Please design the clamp screw for a hand-tightened door jig. All positions are along its axis.

It runs in a fixed M10 x 1.5 insert, 15 mm long. Its tip works from 1 to 11 mm beyond the insert's inner face. Outside the insert, the frame has a 12 mm clearance hole that ends 21.5 mm from that same face.

The tip pushes on a steel washer, 10 mm outside and 5.3 bore, with up to 1,270 N. A shoulder screw, M4 x 0.7 left-hand with 8 mm below its shoulder, seats on the tip and draws the clamp's pad back.

A plastic knob is moulded round the outer end, from 32.5 to 55.5 mm behind the tip. It passes on 2 N m, and no melt may reach the thread. The jig lives in damp garages. 30,000 a year.

Low-carbon heading steel C10C suits this: headed, thread rolled, then drilled, tapped and zinc plated.

The thread has to cover 11 mm of reach plus the 15 mm insert, so 27 mm leaves 1 mm in hand. After a 2.5 mm run-out comes a plain 10.5 mm shank. It is wider than the thread, so the knob's mould slips over the thread and seals on the shank, which starts 3 mm before the knob. It still has 0.75 mm a side in the frame's hole.

A hexagon head, 12 mm across flats and 5 high, keys the knob against turning and pulling off. It ends 52 mm from the tip, inside the knob.

The tip has a 1 mm chamfer, which leaves an 8 mm face on the washer. The M4 hole is tapped 10 mm deep for the 8 mm screw and drilled to 13, so that the tap has room.

The model, in OpenSCAD:

```openscad
// Spindle.

$fn = 96;

THREAD_D = 10;
THREAD_L = 27;
RUN_OUT = 2.5;
TIP_CHAMFER = 1;
SHANK_D = 10.5;  // the knob's mould seals on this plain shank, which is wider than the thread
SHANK_L = 47;
HEX_AF = 12;
HEX_H = 5;
SCREW_D = 4;
TAP_DRILL = 3.3;
TAP_DEPTH = 10;
DRILL_DEPTH = 13;

eps = 0.01;

// Headed and rolled, with its tip at z = 0.
module spindle_blank() {
    rotate_extrude()
        polygon([
            [0, 0],
            [THREAD_D / 2 - TIP_CHAMFER, 0],
            [THREAD_D / 2, TIP_CHAMFER],
            [THREAD_D / 2, THREAD_L + RUN_OUT],
            [SHANK_D / 2, THREAD_L + RUN_OUT],
            [SHANK_D / 2, SHANK_L + eps],
            [0, SHANK_L + eps]
        ]);

    translate([0, 0, SHANK_L])
        cylinder(d = HEX_AF / cos(30), h = HEX_H, $fn = 6);
}

module spindle() {
    difference() {
        spindle_blank();

        translate([0, 0, -eps])
            cylinder(d = SCREW_D, h = TAP_DEPTH + eps);

        translate([0, 0, -eps])
            cylinder(d = TAP_DRILL, h = DRILL_DEPTH + eps);
    }
}

spindle();
```
